A laboratory robot lifts a rack of columns with a mast that itself moves up and down. Heights are from the bench: the mast's foot travels from 201 to 451 mm, guided by two carriages on a 9 mm rail behind it, the upper of which ends at 624.5 mm and stops a cap on the mast's top at the lowest position. A gripper bar hangs from the foot by one central M5 screw, which reaches 12 mm into the mast, and is kept from turning by two 6 mm pins, 9 mm ahead of and behind the axis; a toothed rack 6 mm wide and 310 mm long, starting 4 mm above the foot, is held on the right by M3 screws and pushes with up to 55 N. The payload is 1.5 kg, and 40 masts a year are wanted.

The mast needs a straight bar with places for rail, rack and pins on its faces. A 20 x 20 slotted profile in 6063 has them already, so it is only sawn, drilled and tapped. A solid bar would need grooves milled along its length and would weigh more on the lift.

The length follows from the lowest position: with the foot at 201 mm, a mast 424 mm long holds the cap at 625 mm, 0.5 mm above the carriage that stops it.

The rear slot takes a nut strip for the rail, and the right slot takes the rack. Three 3.4 mm holes cross the profile 14, 159 and 304 mm from the foot. Their screws go in from the left slot and draw the rack against its slot's floor. The gripper's pins stand in the front and rear slots. Both ends of the core are tapped M5, 20 mm deep, for the gripper and the cap. The lowest rack screw crosses the lower thread, and its near side lies 12.5 mm from the foot. The gripper's screw ends 0.5 mm short of it, so it must not be replaced by a longer one.

The model, in FreeCAD:

```python
"""Gripper mast. z = 0 is its foot, not the bench; the rear is +y and the right is +x."""

import FreeCAD as App
import Part
from FreeCAD import Vector

LEFT = Vector(-1, 0, 0)
UP = Vector(0, 0, 1)
DOWN = Vector(0, 0, -1)
CLEAR = {3: 3.4, 4: 4.5, 5: 5.5, 6: 6.6}
CELL, CELL_ROUND, CORE = 20, 1.5, 4.2
HALF = CELL / 2
LIP, SLOT_DEPTH = 1.6, 6
SLOT = [(3.1, 0), (3.1, LIP), (5.5, LIP), (5.5, 3.5), (3, SLOT_DEPTH)]  # half width, depth
END_THREAD = 20
MAST_L = (379, 424)
RACK_FOOT = 4
RACK_SHORT = 110
RACK_SCREW_IN = 10
RACK_Z = [(RACK_FOOT, length - RACK_SHORT) for length in MAST_L]
RACK_SCREW_Z = [(low + RACK_SCREW_IN, (low + high) / 2, high - RACK_SCREW_IN) for low, high in RACK_Z]


def bored(shape, points, way, d, depth):
    """Flat-bottomed or through holes in the face that looks along way."""
    return shape.cut([Part.makeCylinder(d / 2, depth, Vector(*point), way * -1) for point in points])


def make_profile(length):
    """The slotted profile, 20 wide."""
    bar = Part.makeBox(CELL, CELL, length, Vector(-HALF, -HALF, 0))
    corners = [e for e in bar.Edges if e.BoundBox.ZLength > length / 2]
    bar = bar.makeFillet(CELL_ROUND, corners)

    points = [Vector(HALF - depth, w, 0) for w, depth in SLOT]
    points += [Vector(HALF - depth, -w, 0) for w, depth in SLOT[::-1]]
    slot = Part.Face(Part.makePolygon(points + points[:1])).extrude(Vector(0, 0, length))
    slots = [slot.rotated(Vector(0, 0, 0), UP, angle) for angle in (0, 90, 180, 270)]

    return bar.cut(slots + [Part.makeCylinder(CORE / 2, length)])


def make_tapped_profile(length):
    profile = make_profile(length)
    profile = bored(profile, [(0, 0, 0)], DOWN, 5, END_THREAD)
    return bored(profile, [(0, 0, length)], UP, 5, END_THREAD)


k = 1

mast = make_tapped_profile(MAST_L[k])
mast = bored(mast, [(-HALF, 0, z) for z in RACK_SCREW_Z[k]], LEFT, CLEAR[3], CELL)

result = mast
Part.show(result)
```
